The customer's fork bracket takes hold of a small actuator's push rod through this end piece. The fork is made for an eye 6 mm thick and has a 4 mm clevis pin, whose centre lies 4 mm ahead of the rod's end face. The rod is a stainless tube, 9 mm outside, with an M7 x 0.75 thread 7.5 mm deep in its end. Inside it a 4 mm lead screw comes to 1.3 mm behind that end face when the rod is fully in. At that point the first 0.4 mm of this piece also enters the cap's 9.05 mm round bore. It pushes and pulls 60 N, or 350 N in a jam, indoors among dust. 30,000 are needed each year.

All but the flats and the cross hole is round, so the eye is turned from 303 bar, which cuts freely and needs no plating indoors. A mill then adds two flats 6 mm apart and the chamfered 4 mm hole.

The first 0.6 mm stays a full 9 mm round, so that the piece enters the cap's bore like the rod itself. The nose reaches 4.3 mm past the pin's centre and is domed by 0.8 mm. Beside the pin about 25 mm² remain, and 350 N gives 14 MPa.

The M7 spigot is 6 mm long and pulls the shoulder tight on the rod. It is bored 4.5 mm wide and 5 mm deep, which leaves the screw's tip 0.3 mm at the inner stop. The bore just overlaps the thread relief. That is the weakest section, 11.4 mm². Tightening to 1.5 N m stretches it with about 1.5 / (0.2 x 0.007) = 1070 N, or 94 MPa, and a pull of 350 N adds at most 31 MPa. With the twist from tightening, 28 MPa in shear, that comes to about 135 MPa, and 303 yields at about 240 MPa.

The part in CadQuery (millimetres):

```python
"""Rod eye. It is tightened onto the rod's end to 1.5 N m, with thread locker; the slider that keeps the rod from turning is then moulded at the rod's other end, square to the eye's flats."""

import math
import cadquery as cq

PIN_HOLE = 4  # for an ISO 2341 clevis pin of 4 mm
PIN_CHAMFER = 0.5
LEAD_IN = 0.3
ROD_D = 9
EYE_W = 6
EYE_L, EYE_NOSE, EYE_COLLAR, EYE_CROWN = 8.3, 4.3, 0.6, 0.8  # its nose is domed by EYE_CROWN
ROD_THREAD = 7
SPIGOT_L, RELIEF_L, RELIEF_D, SPIGOT_CHAMFER = 6, 1.2, 5.9, 0.5  # the threaded spigot
EYE_BORE, EYE_BORE_L = 4.5, 5  # room for the screw's tip


def spigot_outline(shoulder, way):
    """(radius, z) of an M7 spigot with its relief, from a shoulder outward."""
    r = ROD_THREAD / 2
    steps = ((RELIEF_D / 2, 0), (RELIEF_D / 2, RELIEF_L), (r, RELIEF_L), (r, SPIGOT_L - SPIGOT_CHAMFER), (r - SPIGOT_CHAMFER, SPIGOT_L))
    return [(radius, shoulder + way * z) for radius, z in steps]


def drill_point(d, angle=118):
    return d / 2 / math.tan(math.radians(angle / 2))


r, floor = ROD_D / 2, EYE_BORE_L - SPIGOT_L
crown_r = (r**2 + EYE_CROWN**2) / (2 * EYE_CROWN)
half = math.asin(r / crown_r) / 2

eye = (
    cq.Workplane("XZ")
    .moveTo(0, EYE_L)
    .threePointArc((crown_r * math.sin(half), EYE_L - crown_r * (1 - math.cos(half))), (r, EYE_L - EYE_CROWN))
    .lineTo(r, 0)
    .polyline(
        [
            *spigot_outline(0, -1),
            (EYE_BORE / 2 + LEAD_IN, -SPIGOT_L),
            (EYE_BORE / 2, LEAD_IN - SPIGOT_L),
            (EYE_BORE / 2, floor),
            (0, floor + drill_point(EYE_BORE, 140)),
        ],
        includeCurrent=True,
    )
    .close()
    .revolve(360, (0, 0, 0), (0, 1, 0))
)
eye = eye.cut(
    cq.Workplane("XY", origin=(0, 0, EYE_COLLAR))
    .pushPoints([(way * (EYE_W + ROD_D) / 2, 0) for way in (1, -1)])
    .box(ROD_D, ROD_D, EYE_L, centered=(True, True, False))
)
for way in (1, -1):
    flat = cq.Plane(origin=(way * EYE_W / 2, 0, EYE_L - EYE_NOSE), xDir=(0, 1, 0), normal=(way, 0, 0))
    eye = (
        eye.copyWorkplane(cq.Workplane(flat))
        .pushPoints([(0, 0)])
        .cskHole(PIN_HOLE, PIN_HOLE + 2 * PIN_CHAMFER, 90)
    )

result = eye
```
